Four identical arc-shaped keys lie round the lower half of a toy robot's chest keypad. Design that key.

1. Datum: the centre of the key cluster, and the plane of the chest's inner guide collars, against which keys rest.
2. A round key of 20 mm fills the centre. Three of 12 mm sit 20.7 mm out, at 43, 90 and 137 degrees. Yours are centred at -6.5, -62.5, -117.5 and -173.5 degrees.
3. The chest surface lies 3 to 6 mm in front of the datum plane. The key must stay proud of it when pressed. The chest's opening will follow your outline with a gap of 0.3 mm.
4. Behind, a silicone dome has its top 2.8 mm from the datum plane, 20 mm from the cluster's centre. It gives 0.8 mm of travel and returns the key.
5. The key must not rattle, or come out forwards.
6. 400,000 a year, in a bright colour that can't wear off.

Coloured ABS, injection moulded, keeps its colour however much it is rubbed. The face is a piece of a ring, from 16.7 to 23.3 mm radius and 38 degrees long. That leaves 17 to 18 degrees between neighbouring curved keys for the chest to show.

The key rises 7.6 mm from the datum plane, so it stays at least 0.8 mm proud even when pressed by 0.8. Its sides taper by 0.8 degrees to leave the mould, and its upper edge is rounded by 0.7 mm for the finger.

A flange 1 mm thick reaches 0.9 mm beyond the outline's two arcs, and 0.7 to 0.9 mm beyond its ends. The gap is 0.3 mm, so 0.6 mm of flange holds the key in along the arcs, and at least 0.4 mm at the ends.

The cap is hollow under a 1.5 mm face, which avoids the deep sink marks of a solid key. A 2.2 mm stem runs down inside it to 3 mm behind the datum plane. It is thicker than the face and can leave a shallow dimple above it, so the mould needs a fine texture there to hide that. The dome's top is at 2.8, so it is always pressed by 0.2 mm and the key can't rattle.

The part in build123d (millimetres):

```python
"""Curved key."""

import math
from build123d import *

RIB = 1.5
DRAFT = 0.6
KEY_FACE = -45.6
CENTRE_KEY_D = 20
LETTER_KEY_D = 12
CURVED_KEY_R = (16.7, 23.3)
CURVED_KEY_SPAN = 38
KEY_SEAT = -38
KEY_FLANGE = 1
KEY_STEM = 2
Z = Vector(0, 0, 1)
CUT = Mode.SUBTRACT
KEEP = Mode.INTERSECT


def point(axis, along, u, v):
    """A place by its height along an axis and its two other coordinates, in the order x, y, z."""
    return Vector(along, u, v) if axis.X else Vector(u, along, v) if axis.Y else Vector(u, v, along)


def polar(radius, degrees, centre=(0, 0)):
    return centre[0] + radius * math.cos(math.radians(degrees)), centre[1] + radius * math.sin(math.radians(degrees))


def peg(axis, root, tip, at, d, draft=DRAFT):
    """A pin, boss or bore along an axis, d across at its root; a negative draft widens it toward its tip."""
    place, length = Plane(point(axis, root, *at), z_dir=axis * math.copysign(1, tip - root)), abs(tip - root)
    return Solid.make_cone(d / 2, d / 2 - length * math.tan(math.radians(draft)), length, place) if draft else Solid.make_cylinder(d / 2, length, place)


def key_outline(kind, margin):
    """The face of the centre key, of a letter key, or of a curved key that lies on +x of the cluster's centre."""
    with BuildSketch() as face:
        if kind == "curved":
            r0, r1, half = CURVED_KEY_R[0] - margin, CURVED_KEY_R[1] + margin, CURVED_KEY_SPAN / 2 + math.degrees(margin / CURVED_KEY_R[1])
            Circle(r1)
            Circle(r0, mode=CUT)
            Polygon((0, 0), polar(2 * r1, -half), polar(2 * r1, half), align=None, mode=KEEP)
            fillet(face.vertices(), max(1.4 + margin, 0.8))
        else:
            Circle({"centre": CENTRE_KEY_D, "letter": LETTER_KEY_D}[kind] / 2 + margin)
    return face.sketch


kind = "curved"

height, stem = KEY_SEAT - KEY_FACE, (sum(CURVED_KEY_R) / 2 if kind == "curved" else 0, 0)
with BuildPart() as cap:
    extrude(key_outline(kind, 0), height, taper=0.8)
    fillet(cap.edges().group_by(Axis.Z)[-1], 0.7)
    extrude(key_outline(kind, 0.9), -KEY_FLANGE)
    extrude(Pos(0, 0, -KEY_FLANGE) * key_outline(kind, -1.1), height + KEY_FLANGE - RIB, taper=0.8, mode=CUT)
    add(peg(Z, height - RIB, -KEY_FLANGE - KEY_STEM, stem, 2.2))

result = cap.part
```
